- Closes one end of a servo rotor's sheet stack and offers metal that can be drilled away for balancing.
- Shaft seat: 50.06 mm across, ground to ±0.0065. The plate must stay put on it without a key.
- Next to it: sheets 89 mm across, then a ring of strong magnets from 89.1 to 97.1 mm. The plate must not lead their flux from pole to pole.
- Along the shaft there is 6 mm between the stack and a 62 mm collar at the front end.
- The winding's end around it has a bore of 102 mm.
- Turns at up to 4,500 rpm.
- Needed: 6,000 a year, two per rotor.

Ordinary steel against the magnets' ends would short their flux, so the plate is austenitic stainless. Grade 303 cuts freely, and a ring this plain is quickest turned from a slug of tube.

The bore is 50 H6. On the 50.06 mm seat that leaves between 0.037 and 0.067 mm of press, enough to hold a ring that carries no torque.

At 96 mm across, the plate backs all the sheets and most of each magnet's end. It stays inside the magnets' outside diameter and 3 mm clear of the winding. At the front it fills the 6 mm up to the collar, so the collar can take the force when the stack is pressed on. The full thickness runs out almost to the rim, which gives the balancer metal where each gram counts most. Chamfers of 0.6 mm lead it onto the shaft.

The part in CadQuery (millimetres):

```python
"""Balance plate."""

import cadquery as cq

PLATE_D, PLATE_T, PLATE_EDGE = 96, 6, 0.6  # balance plates, not magnetic
CORE_SEAT_D = 50

result = (
    cq.Workplane("XY")
    .circle(PLATE_D / 2)
    .circle(CORE_SEAT_D / 2)
    .extrude(PLATE_T)
    .faces("<Z or >Z")
    .edges()
    .chamfer(PLATE_EDGE)
)
```
